We need the lower end of an upright traction motor, 200 a year. Zero is its seat on the vehicle's plate, up positive.

- Plate: 30 mm thick, bore 120 mm, four M10 threads at radius 116, first at 30°.
- Stator: 177.9 mm across, lower edge at +23. Its winding, 162 mm across, hangs to +15.
- Tie rods: M8 at radius 101, on the diagonals.
- Rotor bearing: 62 mm outside, from -69 to -53. It must locate the rotor both ways against 480 N.
- Shaft seal: 47 x 7 mm, below the bearing.
- A steel seal sleeve, bore 72, outside 80, length 16 mm, sits at the lower end, which is at -83. The gearbox hole around it is 82 mm.

The shaft's pinion pulls sideways with 2.2 kN at -102. Peak torque is 50 N m. A fan above draws cooling air in here. Oil below, -20 to +40 °C outside.

One piece has to hold stator, bearing, shaft seal and seal sleeve in line, so I cast cup and nose together in A356 and turn the seats. Sand casting pays at this number; the cup's outside and the lugs have draft.

The cup's wall is about 10 mm and its floor 10 mm, which leaves 5 mm under the winding. A register 178 mm wide and 4 mm deep centres the stator. The tie rods screw into lugs 25 mm high, and four feet take the M10 screws.

The nose is 80 mm across, leaving 9 mm of wall round the bearing, except for its lowest 2 mm, where the sleeve's seat leaves 5 mm. A shoulder below the bearing and a circlip groove above it hold its outer ring both ways. The lowest 16 mm is turned to 72.09 mm, so the steel sleeve grips: from 20 to -20 °C aluminium shrinks 0.033 mm more than steel at this diameter.

Two slots, 64 x 9 mm, let the air in above the floor.

The model, in FreeCAD:

```python
"""Drive shield."""

import math
import FreeCAD as App
import Part
from FreeCAD import Vector

SLEEVE_TIGHT = 0.09
REGISTER_PLAY = 0.1
CLEAR = {4: 4.5, 6: 6.6, 8: 9, 10: 11, 12: 13.5, 16: 17.5}
CAP_HEAD = {4: (7, 3), 5: (8.5, 4), 6: (10, 5), 8: (13, 6), 10: (16, 8), 12: (18, 10)}  # ISO 4762: diameter, key
DRIVE_BEARING = (30, 62, 16)
BIG_SEAL = (80, 100, 10)
MOTOR_SEAL = (28, 47, 7)
BORE_CLIP = (65, 2.15, 54, 2)
MOTOR_PILOT = 120
FOOT_R, FOOT_ANGLE = 116, 30
SHELL_R = 95
STATOR_R = 89
STATOR_Z = 23
REGISTER = 4
TIE_R, TIE_ANGLE, LUG_R, FOOT_T, LOWER_LUG_TOP = 101, 45, 9, 8, 25
NOSE_END, DRIVE_BEARING_Z, PILOT_H = -83, -69, 10
SLEEVE_BORE = 72
SLEEVE_L = 16
INLET_Z, INLET_W, INLET_L, INLET_SIDES = 15, 9, 64, (90, 180)

Z_AXIS = Vector(0, 0, 1)


def polar(r, degrees):
    return r * math.cos(math.radians(degrees)), r * math.sin(math.radians(degrees))


def circle_of(r, count, start=0):
    return [polar(r, start + 360 * k / count) for k in range(count)]


def broken(points):
    """The corners of an outline; one given as (r, z, c) is chamfered by c."""
    out = []
    for k, p in enumerate(points):
        for q in (points[k - 1], points[(k + 1) % len(points)]) if len(p) > 2 else (None,):
            f = p[2] / math.dist(p[:2], q[:2]) if q else 0
            out.append((p[0] + f * (q[0] - p[0]), p[1] + f * (q[1] - p[1])) if q else p)
    return out


def turned(points):
    """A round piece from half its section, as (r, z)."""
    corners = [Vector(r, 0, z) for r, z in broken(points)]
    face = Part.Face(Part.makePolygon(corners + corners[:1]))
    return face.revolve(Vector(0, 0, 0), Z_AXIS, 360)


def slot(length, r, z=0):
    """The outline of a slot along x, its length taken between the end centres."""
    a = length / 2
    return Part.Wire([
        Part.LineSegment(Vector(-a, -r, z), Vector(a, -r, z)).toShape(),
        Part.Arc(Vector(a, -r, z), Vector(a + r, 0, z), Vector(a, r, z)).toShape(),
        Part.LineSegment(Vector(a, r, z), Vector(-a, r, z)).toShape(),
        Part.Arc(Vector(-a, r, z), Vector(-a - r, 0, z), Vector(-a, -r, z)).toShape(),
    ])


def bored(d, depth, lead=0):
    """A plain hole, down from z = 0, with a lead-in."""
    mouth = [(d / 2 + lead, 0), (d / 2, -lead)] if lead else [(d / 2, 0)]
    return turned([(0, 0), *mouth, (d / 2, -depth), (0, -depth)])


def counterbored(d, seat, depth):
    """Room for a cap screw whose head bears at that depth."""
    r = CAP_HEAD[d][0] / 2 + 1
    return turned([(0, 0), (r, 0), (r, -seat), (CLEAR[d] / 2, -seat), (CLEAR[d] / 2, -depth), (0, -depth)])


FOOT_HOLES = circle_of(FOOT_R, 4, FOOT_ANGLE)
TIE_HOLES = circle_of(TIE_R, 4, TIE_ANGLE)
SHIELD_TOP, SHIELD_FLOOR, SHIELD_ROOM_R, FOOT_SPOT = STATOR_Z + REGISTER, 10, 85, 2
NOSE_SHAFT_R, SLEEVE_SEAT_R, PILOT_R = BIG_SEAL[0] / 2, (SLEEVE_BORE + SLEEVE_TIGHT) / 2, MOTOR_PILOT / 2 - REGISTER_PLAY / 2
BORE_CLIP_Z = DRIVE_BEARING_Z + DRIVE_BEARING[2]
DRIVE_NOSE = [(0, NOSE_END), (SLEEVE_SEAT_R, NOSE_END, 1), (SLEEVE_SEAT_R, NOSE_END + SLEEVE_L), (NOSE_SHAFT_R, NOSE_END + SLEEVE_L), (NOSE_SHAFT_R, -PILOT_H),
              (PILOT_R, -PILOT_H, 1), (PILOT_R, 0), (0, 0)]
DRIVE_BORE = [(0, NOSE_END), (MOTOR_SEAL[1] / 2 + 0.5, NOSE_END), (MOTOR_SEAL[1] / 2, NOSE_END + 0.5), (MOTOR_SEAL[1] / 2, DRIVE_BEARING_Z), (DRIVE_BEARING[1] / 2, DRIVE_BEARING_Z),
              (DRIVE_BEARING[1] / 2, SHIELD_FLOOR - 3), (DRIVE_BEARING[1] / 2 + 3, SHIELD_FLOOR), (0, SHIELD_FLOOR)]


def ears(radius, count, start, ear_r, z0, z1):
    """Drafted lugs that stand out from a round shell."""
    top_r = ear_r - (z1 - z0) * math.tan(math.radians(1.5))
    ear = Part.makeLoft([slot(16, ear_r, z0), slot(16, top_r, z1)], True, True)
    ear = ear.translated(Vector(radius - 8, 0, 0))
    return [ear.rotated(Vector(0, 0, 0), Z_AXIS, start + 360 * k / count) for k in range(count)]


def drive_shield_cup(top=SHIELD_TOP):
    """The cast cup with its tie lugs and feet."""
    cup = Part.makeCone(SHELL_R + 0.3, SHELL_R - 0.3, top)
    cup = cup.multiFuse(ears(TIE_R, 4, TIE_ANGLE, LUG_R, 0, LOWER_LUG_TOP)
                        + ears(FOOT_R, 4, FOOT_ANGLE, 12, 0, FOOT_T + FOOT_SPOT)).removeSplitter()
    room = Part.makeCone(SHIELD_ROOM_R - 0.6, SHIELD_ROOM_R, top - SHIELD_FLOOR, Vector(0, 0, SHIELD_FLOOR))
    room = room.makeFillet(3, [e for e in room.Edges if e.CenterOfMass.z < SHIELD_FLOOR + 0.1])
    return cup.cut(room)


part = drive_shield_cup()
part = part.fuse(turned(DRIVE_NOSE)).removeSplitter()  # the nose, whose lower end carries the seal sleeve
part = part.cut(turned(DRIVE_BORE))
part = part.cut(Part.makeCylinder(BORE_CLIP[0] / 2, BORE_CLIP[1], Vector(0, 0, BORE_CLIP_Z)))
part = part.cut(bored(2 * STATOR_R, REGISTER, 0.5).translated(Vector(0, 0, SHIELD_TOP)))
for x, y in FOOT_HOLES:
    part = part.cut(counterbored(10, FOOT_SPOT, FOOT_T + FOOT_SPOT).translated(Vector(x, y, FOOT_T + FOOT_SPOT)))
for x, y in TIE_HOLES:
    part = part.cut(bored(8, LOWER_LUG_TOP).translated(Vector(x, y, LOWER_LUG_TOP)))

inlet = Part.Face(slot(INLET_L - INLET_W, INLET_W / 2)).extrude(Vector(0, 0, 30))
# stand the slot up: its length along y, its width along z, its depth along x
upright = App.Placement(Vector(70, 0, INLET_Z), App.Rotation(Vector(1, 1, 1), 120))
for side in INLET_SIDES:
    turn = App.Placement(Vector(0, 0, 0), App.Rotation(Z_AXIS, side))
    part = part.cut(inlet.transformed((turn * upright).toMatrix()))

result = part.removeSplitter()
Part.show(result)
```
